This plate closes the thumb side of a right prosthetic hand's palm and carries one end of each shaft. X runs from the wrist to the fingertips, Y to the back of the hand; its inner face is Z = 0 and outward is −Z.

- Gear shaft bushes, 4.5 mm outside: at (13.4, 1.5) and (29.8, 3.2).
- Knuckle bush, 8 mm outside: at (49.5, 26), up to 900 N when the thumb is forced.
- Thumb pin, 5 mm: at (45.5, −19), up to 720 N. Here the inner face must lie at Z = +2, next to the thumb.
- Wrist base: two M3 countersunk screws at (8.5, ±11), and two 2 mm dowels at (6.3, ±7) that stand 1.4 mm proud. Its shelf ends at X = 4.
- Cover the 25.3 mm gear wheel on the second shaft.
- Light; sweat; 500 a year.

All seats lie in one plane except the thumb's, 2 mm further in. A sheet with one joggle gives that without milling a thick plate, so the piece is laser-cut and bent from 3.04 mm 5052-H32, which takes the bends. Two opposite bends of 39°, with 3 mm inside radius, run straight into each other and start 6 mm from the thumb pin, which keeps its seat flat.

The outline is a belt round the seats with hollows between them to save weight. A 15.5 mm radius round the second gear shaft covers the wheel. Round the knuckle bush 1.5 mm of wall remains; if both sides carry the 900 N alone, they see about 100 N/mm². The thumb pin bears on its seat with 720 / (5 × 3.04) = 47 N/mm².

The dowel holes are blind, 1.6 mm deep from inside, so the outer face stays closed there. The screws are sunk flush, and the rim is rounded by 0.6 mm.

CAD program (FreeCAD, mm):

```python
"""Side plate right."""

import math
import FreeCAD as App
import Part
from FreeCAD import Vector

SIDE_T = 3.04
LOOSE = 0.2
TUMBLED_R = 0.6
M3_CLEAR = 3.4
COUNTERSINK = {3: 6.3, 2.5: 5.5, 1.6: 3.6}
SIDE_SCREWS = [(8.5, 11), (8.5, -11)]
SIDE_DOWELS = [(6.3, 7), (6.3, -7)]
SIDE_DOWEL_HOLE, SIDE_DOWEL_DEPTH = 2.05, 1.4  # blind
SECTOR, PINION, WHEEL, MOTOR_PINION = (0.7, 76, -0.4), (0.7, 10, 0.4), (0.5, 49, -0.2), (0.5, 17, 0.2)


def polar(radius, angle, about=(0, 0)):
    return about[0] + radius * math.cos(math.radians(angle)), about[1] + radius * math.sin(math.radians(angle))


def bearing(start, end):
    return math.degrees(math.atan2(end[1] - start[1], end[0] - start[0]))


def meet(a, from_a, b, from_b):
    """The point at these distances from a and b, on the left of the line from a to b."""
    span = math.dist(a, b)
    return polar(from_a, bearing(a, b) + math.degrees(math.acos((span**2 + from_a**2 - from_b**2) / (2 * span * from_a))), a)


def centres(gear, mate):
    return gear[0] * ((gear[1] + mate[1]) / 2 + gear[2] + mate[2])


MOTOR_AT, KNUCKLE_AT, THUMB_AT = (13.4, 1.5), (49.5, 26), (45.5, -19)
PINION_AT = meet(KNUCKLE_AT, centres(SECTOR, PINION), MOTOR_AT, centres(WHEEL, MOTOR_PINION))
JOGGLE = 2
BUSH_WALL = 1
SMALL_BUSH_D = 4.5
SIDE_OUTLINE = [(5.7, 13.5, 1.5), (5.7, -13.5, 1.5), (26, -21, -6), (34, -13.5, 4), (37, -22, -3), (*THUMB_AT, 5.5), (47.5, -5.5, -6),
                (37.5, 3.5, 6), (49.5, 9.5, -6), (*KNUCKLE_AT, 5.5), (35, 22, -3), (*PINION_AT, 15.5), (18.5, 18, -3)]
JOGGLE_WAY, JOGGLE_START, JOGGLE_R = 125, 6, 3
KNUCKLE_D = 6
THUMB_PIN_D = 5


def belt(circles, grow=0):
    """The outline of a belt laid anticlockwise round circles, grown all round."""
    rings = [((x, y), r + grow) for x, y, r in circles]
    normals = [bearing(a, b) - math.degrees(math.acos((ra - rb) / math.dist(a, b))) for (a, ra), (b, rb) in zip(rings, rings[1:] + rings[:1])]
    edges = []
    for k, (centre, r) in enumerate(rings):
        before, after, (ahead, r_ahead) = normals[k - 1], normals[k], rings[(k + 1) % len(rings)]
        wrap = (after - before) % 360 if r > 0 else -((before - after) % 360)
        arc = [Vector(*polar(r, before + wrap * part, centre), 0) for part in (0, 0.5, 1)]
        edges.append(Part.Arc(*arc).toShape())
        edges.append(Part.LineSegment(arc[2], Vector(*polar(r_ahead, after, ahead), 0)).toShape())
    return Part.Face(Part.Wire(edges))


def cranked(start, offset, angle, radius, thickness, reach=80):
    """The section of a sheet on z = 0 that two opposite bends from x = start carry up by offset."""
    turn, middle = math.radians(angle), radius + thickness / 2
    run = offset / math.tan(turn) + 2 * middle * math.tan(turn / 2)
    first, second = (start, thickness + radius), (start + run, offset - radius)
    edges = []

    def line(a, b):
        edges.append(Part.LineSegment(Vector(a[0], 0, a[1]), Vector(b[0], 0, b[1])).toShape())

    def bend(centre, r, begin):
        points = [polar(r, begin + angle * part, centre) for part in (0, 0.5, 1)]
        edges.append(Part.Arc(*[Vector(x, 0, z) for x, z in points]).toShape())

    for z, r_first, r_second in ((0, radius + thickness, radius), (thickness, radius, radius + thickness)):
        line((-reach, z), (start, z))
        bend(first, r_first, -90)
        if math.dist(polar(r_first, angle - 90, first), polar(r_second, angle + 90, second)) > 0.01:
            line(polar(r_first, angle - 90, first), polar(r_second, angle + 90, second))
        bend(second, r_second, 90)
        line((second[0], offset + z), (reach, offset + z))
    line((-reach, 0), (-reach, thickness))
    line((reach, offset), (reach, offset + thickness))
    return Part.Face(Part.Wire(Part.sortEdges(edges)[0]))


SHARED_SEATS = [(PINION_AT, SMALL_BUSH_D), (KNUCKLE_AT, KNUCKLE_D + 2 * BUSH_WALL), (THUMB_AT, THUMB_PIN_D)]
SIDE_SEATS = [(MOTOR_AT, SMALL_BUSH_D), *SHARED_SEATS]
JOGGLE_ANGLE = math.degrees(math.acos(1 - JOGGLE / (2 * JOGGLE_R + SIDE_T)))


def joggle_section():
    section = cranked(JOGGLE_START, JOGGLE, JOGGLE_ANGLE, JOGGLE_R, SIDE_T)
    section.Placement = App.Placement(Vector(*THUMB_AT, -JOGGLE), App.Rotation(Vector(0, 0, 1), JOGGLE_WAY))
    return section


def is_upright(face):
    u0, u1, v0, v1 = face.ParameterRange
    return abs(face.normalAt((u0 + u1) / 2, (v0 + v1) / 2).z) < 0.01


def make_side_plate_left():
    across = Vector(*polar(80, JOGGLE_WAY + 90), 0)
    sheet = joggle_section().translated(across * -1).extrude(across * 2)
    outline = belt(SIDE_OUTLINE).translated(Vector(0, 0, -2 * SIDE_T)).extrude(Vector(0, 0, 4 * SIDE_T))
    plate = sheet.common(outline).Solids[0]

    rim = [face for face in plate.Faces if is_upright(face)]
    plate = plate.makeFillet(TUMBLED_R, [e for face in rim for e in face.Edges if abs(e.tangentAt(e.FirstParameter).z) < 0.9])

    holes = []
    sink = (COUNTERSINK[3] - M3_CLEAR) / 2  # 90 degree countersink
    for x, y in SIDE_SCREWS:
        holes.append(Part.makeCylinder(M3_CLEAR / 2, 4 * SIDE_T, Vector(x, y, -2 * SIDE_T)))
        holes.append(Part.makeCone(M3_CLEAR / 2, COUNTERSINK[3] / 2, sink, Vector(x, y, SIDE_T - sink)))
    for (x, y), d in SIDE_SEATS:
        holes.append(Part.makeCylinder(d / 2, 4 * SIDE_T, Vector(x, y, -2 * SIDE_T)))
    for x, y in SIDE_DOWELS:  # blind, from inside
        holes.append(Part.makeCylinder(SIDE_DOWEL_HOLE / 2, SIDE_DOWEL_DEPTH + LOOSE, Vector(x, y, 0)))
    for hole in holes:
        plate = plate.cut(hole)
    return plate


piece = make_side_plate_left()

result = piece.mirror(Vector(0, 0, 0), Vector(0, 0, 1))
Part.show(result)
```
